Power and air enter our crane at one end of a runway rail. Design the piece that closes that end and holds both connections below it.

Datum is the middle of the rail's underside, at its end face. The rail is 120 mm high, 54 mm wide up to 14 mm, then widens to 66 mm at 36 mm. Behind the end face are two M6 threads, 14 mm either side of centre and 26 mm up. The connector housing is 80 wide and 110 high, centred 95 mm below the datum under the rail, with four M6 threads on 60 x 90 mm. The air coupling, M16 x 1.5 with a 22 mm hexagon, sits 172 mm below. Allow 50 N of cable pull along the rail at the connector. Indoors, six a year.

A single flat plate can be both end cap and bracket, because the connector's back lies in the same plane as the rail's end. Above the datum it follows the rail's outline. Below, it widens to 90 mm, 5 mm beyond the housing on each side, and runs to 20 mm under the coupling's centre.

I cut it by laser from 4 mm 6061, chamfer the edges and leave it bare. The cable pull bends it most at the two upper screws: 50 N x 121 mm = 6 N m. With the two holes taken out, that is about 50 MPa, well inside what 6061-T6 stands.

The six M6 holes are 6.6 mm. The coupling gets a 16.5 mm hole and is held by its own lock nut.

The model, in build123d:

```python
"""Connector plate."""

from functools import cache
from build123d import *

RAIL_W = 66
RAIL_H = 120
RAIL_FOOT_W = 54
RAIL_KNEE, RAIL_HIP = 14, 36
CAP_SCREW_Y = 14
CAP_SCREW_Z = 26
CAP_T = 4
CONNECTOR = (80, 110, 60)
CONNECTOR_DROP = 95
CONNECTOR_SCREWS = (60, 90)
COUPLING_DROP = 172
CLEAR = {3: 3.4, 4: 4.5, 5: 5.5, 6: 6.6, 8: 9, 10: 11, 12: 13.5, 16: 17.5}
Z = Vector(0, 0, 1)
DOWN = (Align.CENTER, Align.CENTER, Align.MAX)
CUT, SIDES = Mode.SUBTRACT, (1, -1)


def at(point, out=Z, across=None):
    """A place whose z points along out."""
    return Location(Plane(origin=point, x_dir=across, z_dir=out))


def on(points, z, out=Z):
    """Places at height z over points of the XY plane."""
    return [at((x, y, z), out) for x, y in points]


def grid(dx, dy, x=0, y=0):
    return [(x + i * dx / 2, y + j * dy / 2) for i in SIDES for j in SIDES]


def pair(dx, x=0, y=0):
    return [(x + i * dx / 2, y) for i in SIDES]


def mirrored(half):
    """A closed outline from its right half."""
    return [*half, *[(-x, y) for x, y in reversed(half) if x]]


def drill(places, d, depth, lead=0):
    """Within a part: holes that go in against each place's z, with a lead-in if given."""
    with Locations(*places):
        Cylinder(d / 2, depth, align=DOWN, mode=CUT)
        if lead:
            Cone(d / 2, d / 2 + lead, lead, align=DOWN, mode=CUT)


def cap_outline():
    w, foot = RAIL_W / 2, RAIL_FOOT_W / 2
    return [(foot, 0), (foot, RAIL_KNEE), (w, RAIL_HIP), (w, RAIL_H - 2), (w - 2, RAIL_H)]


@cache
def make_connector_plate():
    """The end cap that hangs down to carry the supply connector and the air coupling."""
    w, low = CONNECTOR[0] / 2 + 5, -COUPLING_DROP - 20
    with BuildPart() as part:
        with BuildSketch():
            Polygon(*mirrored([(w, low), (w, -RAIL_HIP), *cap_outline()]), align=None)
        extrude(amount=CAP_T)
        drill(on(pair(2 * CAP_SCREW_Y, y=CAP_SCREW_Z) + grid(*CONNECTOR_SCREWS, y=-CONNECTOR_DROP), CAP_T), CLEAR[6], CAP_T)
        drill(on([(0, -COUPLING_DROP)], CAP_T), 16.5, CAP_T)
    return part.part


result = make_connector_plate()
```
